- A small separate winding in a four-pole, 50 Hz alternator. It feeds the voltage regulator with about 92 V and 4 A, also while the main output is short-circuited.
- Flux per pole: 0.052 Wb.
- Datum: the shaft's axis and the end faces of the stator core, which is 380 mm long.
- Four of the core's slots, 90° apart, are deeper than the rest. Below the main winding each has a lined room 10 mm wide and 3 mm deep, from radius 186 to 189 mm.
- Slot liners stand 8 mm out of both end faces.
- The main winding's end turns begin 12 mm from each face and reach out to radius 207 mm.
- Cooling air enters ducts in the core from radius 227 mm outward.
- Insulation class H.
- 400 a year.

Voltage sets the turns. At full pitch one turn gives 4.44 x 50 Hz x 0.052 Wb = 11.5 V, so eight in series give 92 V. The slots lie one pole apart, so every turn does take the full flux. In a short circuit most of that flux is gone; whether its harmonics then still feed the regulator is to be tested.

It is wound from enamelled copper wire, laid in before the main winding and impregnated together with it.

- **In the slots:** eight turns are 16 wires, four in each slot. They share 10 x 3 mm, or 7.5 mm² of room each, which is ample for 4 A.
- **Across the core's face:** the ends turn outward in a layer 2.5 mm thick, from 9.5 to 12 mm off the face. That is 1.5 mm clear of the slot liners, and just under the main end turns.
- **Round the outside:** they then lie as a thin hoop on the back of the main end turns, up to 21 mm from the core, and are laced to them. The hoop ends at radius 209.5 mm, so the air ducts stay open.

CAD program (build123d, mm):

```python
"""Auxiliary winding. The shaft's axis is y; the stator core's end faces lie at y = -650 and y = -270."""

import math
from functools import cache
from build123d import *

X, Y, Z = Vector(1, 0, 0), Vector(0, 1, 0), Vector(0, 0, 1)
STATOR_BORE = 300
CORE = (-650, -270)
STATOR_SLOT = (34, 10.6)
SLOT_LINER = 0.3
END_TURNS_R, SLOT_FLOOR, AUXILIARY_SLOT, AUXILIARY_ENDS = STATOR_BORE / 2 + 57, STATOR_BORE / 2 + 2 + STATOR_SLOT[0], (3.3, STATOR_SLOT[1]), (2.5, 21)


def outline(*points):
    """A face through (u, v) points; (u, v, radius) rounds that corner."""
    spots, corners, edges = [Vector(*p[:2]) for p in points], [], []
    for k, (point, spot) in enumerate(zip(points, spots)):
        if len(point) < 3 or not point[2]:
            corners.append([spot])
            continue
        back, on = ((spots[(k + step) % len(spots)] - spot).normalized() for step in (-1, 1))
        half, r = math.acos(back.dot(on)) / 2, point[2]
        corners.append([spot + back * (r / math.tan(half)), spot + (back + on).normalized() * (r / math.sin(half) - r), spot + on * (r / math.tan(half))])
    for here, following in zip(corners, corners[1:] + corners[:1]):
        if len(here) == 3:
            edges.append(Edge.make_three_point_arc(*here))
        if (following[0] - here[-1]).length > 1e-6:
            edges.append(Edge.make_line(here[-1], following[0]))
    return [Face(Wire(edges))]


def rect(u0, u1, v0, v1, r=0):
    return outline((u0, v0, r), (u1, v0, r), (u1, v1, r), (u0, v1, r))


def around(sketch, count, start=0):
    return [face.rotate(Axis.Z, start + 360 * k / count) for k in range(count) for face in sketch]


def pad(sketch, axis, start, end, mode=Mode.ADD, at=Location(), draft=0):
    """Extrudes a sketch along X, Y or Z from start to end; at places the feature."""
    plane = Plane.YZ if axis == X else Plane.XZ if axis == Y else Plane.XY
    place = at * Pos(axis * start) * plane.location
    faces, way = [face.moved(place) for face in sketch], way_in(at, axis) * math.copysign(1, end - start)
    if draft:
        faces = [face if face.normal_at().dot(way) > 0 else -face for face in faces]
    extrude(faces, amount=abs(end - start), dir=way, taper=draft, mode=mode)


def turned(profile, axis=Z, centre=(0, 0, 0), mode=Mode.ADD):
    """Revolves (radius, height) points about an axis through centre."""
    radial = Y if axis == X else X
    plane = Plane(centre, x_dir=radial, z_dir=radial.cross(axis))
    revolve(outline(*profile)[0].moved(plane.location), Axis(centre, axis), mode=mode)


def point_in(frame, point):
    return (frame * Pos(Vector(point))).position


def way_in(frame, way):
    return point_in(frame, way) - frame.position


def slots(start, size, count, inset=0):
    return around(rect(start + inset, start + size[0] - inset, inset - size[1] / 2, size[1] / 2 - inset), count)


def auxiliary_sides():
    return slots(SLOT_FLOOR, (AUXILIARY_SLOT[0] - SLOT_LINER, AUXILIARY_SLOT[1] - 2 * SLOT_LINER), 4)


@cache
def make_auxiliary_winding():
    """Feeds the regulator, so that the field holds up in a short circuit until a breaker trips"""
    r, (thick, reach) = END_TURNS_R, AUXILIARY_ENDS
    with BuildPart() as winding:
        pad(auxiliary_sides(), Y, CORE[0] - 12, CORE[1] + 12)
        for y, s in zip(CORE, (-1, 1)):  # laced to the back of the main end turns
            turned([(radius, y + s * out, *corner) for radius, out, *corner in
                    ((SLOT_FLOOR + 0.5, 12), (SLOT_FLOOR + 0.5, 12 - thick), (r + thick, 12 - thick, thick), (r + thick, reach), (r, reach), (r, 12))], Y)
    return winding.part


result = make_auxiliary_winding()
```
